- Shows the tilt angle of a small hand-set machining table. It rides on the tilting body and is read against a fixed strip of degree marks.
- Datum: an M3 tapped hole, threaded 4.6 mm deep, in the body's side wall.
- The hinge axis is square to that wall, 35 mm behind the hole and 5 mm above it.
- The strip curves round the hinge at 28.3 mm radius. Below hinge height it runs straight down, 6.7 mm behind the hole.
- The strip's near edge stands 5.1 mm out from the wall. The marks start there, one degree apart and at least 2.5 mm long.
- It must not touch the strip anywhere from flat to upright.
- Readable to 2 degrees, with a zero that can be shifted by about a degree at assembly.
- Chips and cutting oil; no working load.
- 1,000 a year.

The tip has to stand in front of the strip while its foot lies on the wall beside it, so this is an angle with one bend. I laser-cut it from 0.8 mm stainless sheet, which needs no coating against cutting oil.

The bent leg's face is 6.2 mm behind the hole. That leaves 0.5 mm to the straight part of the strip, and slightly more on the curve. The leg reaches 6.5 mm out from the wall, so it covers 1.4 mm of the marks and leaves over 1 mm of the shortest ones in view.

The leg narrows from 8 mm to 0.4 mm at the tip. A degree on the strip is 28.3 x π / 180 = 0.49 mm, so the tip is narrower than one division.

A single 3.4 mm hole takes the screw, and the foot is rounded about it. Swinging the pointer 5 degrees moves the tip 6.2 x sin 5° = 0.54 mm, which gives the degree of zero adjustment.

CAD program (FreeCAD, mm):

```python
"""Pointer."""

import math

import FreeCAD as App
import Part
from FreeCAD import Vector

SHEET_T = 0.8
POINTER_W = 8
POINTER_L = 6.2
POINTER_TIP = 6.5
POINTER_LAND = 0.4
PAN_HOLE = 3.4

# bent sheet, longer and wider than the outline that trims it
bend = Vector(POINTER_L - 2 * SHEET_T, 0, 2 * SHEET_T)
diagonal = Vector(math.sqrt(0.5), 0, -math.sqrt(0.5))
p1 = Vector(-POINTER_W, 0, 0)
p2 = Vector(bend.x, 0, 0)
p3 = Vector(POINTER_L, 0, bend.z)
p4 = Vector(POINTER_L, 0, POINTER_TIP)
p5 = Vector(POINTER_L - SHEET_T, 0, POINTER_TIP)
p6 = Vector(POINTER_L - SHEET_T, 0, bend.z)
p7 = Vector(bend.x, 0, SHEET_T)
p8 = Vector(-POINTER_W, 0, SHEET_T)
side = Part.Wire([
    Part.makeLine(p1, p2),
    Part.Arc(p2, bend + diagonal * (2 * SHEET_T), p3).toShape(),
    Part.makeLine(p3, p4),
    Part.makeLine(p4, p5),
    Part.makeLine(p5, p6),
    Part.Arc(p6, bend + diagonal * SHEET_T, p7).toShape(),
    Part.makeLine(p7, p8),
    Part.makeLine(p8, p1),
])
side.translate(Vector(0, -POINTER_W, 0))
pointer = Part.Face(side).extrude(Vector(0, 2 * POINTER_W, 0))

# outline with a round end about the pan hole
r = POINTER_W / 2
z = -SHEET_T
height = POINTER_TIP + 2 * SHEET_T
outline = Part.Wire([
    Part.Arc(Vector(0, r, z), Vector(-r, 0, z), Vector(0, -r, z)).toShape(),
    Part.makeLine(Vector(0, -r, z), Vector(2 * POINTER_L, -r, z)),
    Part.makeLine(Vector(2 * POINTER_L, -r, z), Vector(2 * POINTER_L, r, z)),
    Part.makeLine(Vector(2 * POINTER_L, r, z), Vector(0, r, z)),
])
pointer = pointer.common(Part.Face(outline).extrude(Vector(0, 0, height)))
pointer = pointer.cut(Part.makeCylinder(PAN_HOLE / 2, height, Vector(0, 0, z)))

# taper to the tip
corner = Part.makePolygon([
    Vector(0, POINTER_W / 2, 2 * SHEET_T),
    Vector(0, POINTER_W / 2, POINTER_TIP),
    Vector(0, POINTER_LAND / 2, POINTER_TIP),
    Vector(0, POINTER_W / 2, 2 * SHEET_T),
])
wedge = Part.Face(corner).extrude(Vector(POINTER_L, 0, 0))
pointer = pointer.cut(wedge)
pointer = pointer.cut(wedge.mirror(Vector(0, 0, 0), Vector(0, 1, 0)))

result = pointer.removeSplitter()
Part.show(result)
```
